Datum: front face of an insulating plug body, depths measured back from it (mm).
- Carries 18 A at 28.8 V from a dock's flat pad into a robot's charging lead. It slides on a spring.
- The body's bore is 6.6 diameter to depth 16, then 11.2 diameter to its back at 34.
- A lid, 2 thick with a 6.5 hole, closes the back.
- Spring: 10.5 outside, 8.3 inside. It pushes from the lid with 11 N at a length of 16, and 21 N when docked.
- A pilot pin beside it stands 1.5 proud of the front. This contact must touch clearly earlier.
- The pad may press it flush with the front. It must not be driven much farther.
- The lead has an M3 ring lug, which must stay at least 3 clear behind the lid.
- Docked several times a day, in dry rooms.
- 80 a year.

Everything here is round and in line, so the contact is one turned pin, 43.5 mm long. Brass C360 cuts cleanly and conducts well. Gold over nickel keeps the touch resistance low at only 11 N.

The 6 mm tip stands 3.5 mm proud, so it touches 2 mm before the pilot. At 18 A it carries 18 / 28 = 0.64 A/mm², and around the tapped tail 0.85 A/mm², so heating in the pin is slight.

A 10.5 mm collar, 2 mm thick, rests on the step in the body's bore and takes the spring on its back. Behind it a stretch of 8 mm diameter, 12 mm long, guides the spring from inside. It ends 4 mm short of the lid and can't pass the 6.5 mm hole. So it stops the pin 0.5 mm beyond flush.

A 6 mm tail runs out through the lid and ends 4 mm behind it. It is tapped M3, 8 mm deep, for the ring lug, so the lead can be changed without soldering.

CAD program (CadQuery, mm):

```python
"""Charge contact. Z points forward, out of the plug; the body's front face is at z = 24, so a depth t lies at z = 24 - t."""

import cadquery as cq

PLUG_OUT = 24
PLUG_IN = 10
EDGE = 0.5  # lead-in chamfer
CONTACT_COLLAR = (10.5, 6, 8)
CONTACT_TRAVEL = 4
CONTACT_TAIL = -PLUG_IN - 6
CONTACT_THREAD = 8

collar_d, collar_z0, collar_z1 = CONTACT_COLLAR
collar_r = collar_d / 2
pin_r = 6 / 2
body_r = 8 / 2
body_z0 = CONTACT_TRAVEL - PLUG_IN
tip = PLUG_OUT + 3.5

# half the section of the turned piece, with a lead-in at each edge that stands out
section = [
    (0, CONTACT_TAIL),
    (pin_r - EDGE, CONTACT_TAIL),
    (pin_r, CONTACT_TAIL + EDGE),
    (pin_r, body_z0),
    (body_r - EDGE, body_z0),
    (body_r, body_z0 + EDGE),
    (body_r, collar_z0),
    (collar_r - EDGE, collar_z0),
    (collar_r, collar_z0 + EDGE),
    (collar_r, collar_z1 - EDGE),
    (collar_r - EDGE, collar_z1),
    (pin_r, collar_z1),
    (pin_r, tip - EDGE),
    (pin_r - EDGE, tip),
    (0, tip),
]

result = (
    cq.Workplane("XZ")
    .polyline(section)
    .close()
    .revolve(360, (0, 0), (0, 1))
    .faces("<Z")
    .workplane(origin=(0, 0, CONTACT_TAIL))
    .hole(3, CONTACT_THREAD)
)
```
